Seven million of these sheets a year make the magnet-carrying cores of our servo rotors, 140 to a core 70 mm long.

Interfaces, from the shaft's axis:
- Shaft: 36.04 mm seat with one keyway, 5 mm wide, its floor at 16 mm radius.
- Magnets: two rows of ten, each magnet 35 mm long and 17.4 mm wide with a flat underside that sits at 29 mm radius. They are glued and must find their own place.
- Stator: its sheets are 0.5 mm thick with a 74 mm bore.

The two rows should stand 3 degrees apart to cancel cogging, without a second kind of sheet. Peak torque is 21.5 N m, reversing. The field in the core is nearly steady. Less inertia is welcome, as is less scrap.

The stator's sheet leaves a disc of steel from its 74 bore, so I blank this one out of it, in the same die and the same 0.5 mm M400-50A. It measures 62.6 at most.

Ten flats at 29 radius carry the magnets. At each corner a nib, 1.2 wide and 1 high, leaves about 0.1 beside each magnet, so the gluer needs no jig for the angle.

The flats are turned 1.5 degrees from the key's line. Half the stack goes on turned over about that line, and the rows then stand 3 degrees apart with one sheet.

The bore is 36.00, a press fit. A tab 4.9 wide reaches in to 16.3 radius and clears the keyway's floor by 0.3. Peak torque on the tabs alone makes about 10 MPa.

Ten 6 mm holes take 0.15 kg out of a core. They leave about 6.3 of steel where half a magnet's flux passes, so roughly 1.1 T.

CAD program (CadQuery, mm):

```python
"""Rotor lamination. Blanked out of the middle of the stator's sheet, in the same die."""

import math
import cadquery as cq

CORE_SEAT = 36
CORE_KEY_W, CORE_KEY_DEPTH = 5, 2
SHEET_T = 0.5
POLES = 10
SKEW = 3
MAGNET_SEAT = 29
NIB = (1.2, 1)
ROTOR_HOLE = 6
ROTOR_HOLE_R = 23.5


def polar(r, angle):
    return r * math.cos(math.radians(angle)), r * math.sin(math.radians(angle))


def turn(point, angle):
    return polar(math.hypot(*point), math.degrees(math.atan2(point[1], point[0])) + angle)


def lean(depth, angle):
    return depth * math.tan(math.radians(angle))


POLE_ANGLES = [SKEW / 2 + k * 360 / POLES for k in range(POLES)]
ROTOR_HOLES = [polar(ROTOR_HOLE_R, 180 / POLES + k * 360 / POLES) for k in range(POLES)]


def rotor_rim():
    """Ten flats for the magnets, with a locating nib at each corner."""
    corner, half = MAGNET_SEAT / math.cos(math.pi / POLES), NIB[0] / 2
    foot = corner - lean(half, 180 / POLES)
    return [turn(p, a + 180 / POLES) for a in POLE_ANGLES for p in ((foot, -half), (foot + NIB[1], -half), (foot + NIB[1], half), (foot, half))]


def rotor_bore():
    key_tip = CORE_SEAT / 2 - CORE_KEY_DEPTH + 0.3
    key = (
        cq.Workplane("XY")
        .center((key_tip + CORE_SEAT) / 2, 0)
        .rect(CORE_SEAT - key_tip, CORE_KEY_W - 2 * 0.05)
        .extrude(SHEET_T)
    )
    return cq.Workplane("XY").circle(CORE_SEAT / 2).extrude(SHEET_T).cut(key)


result = (
    cq.Workplane("XY")
    .polyline(rotor_rim())
    .close()
    .extrude(SHEET_T)
    .cut(rotor_bore())
    .cut(cq.Workplane("XY").pushPoints(ROTOR_HOLES).circle(ROTOR_HOLE / 2).extrude(SHEET_T))
)
```
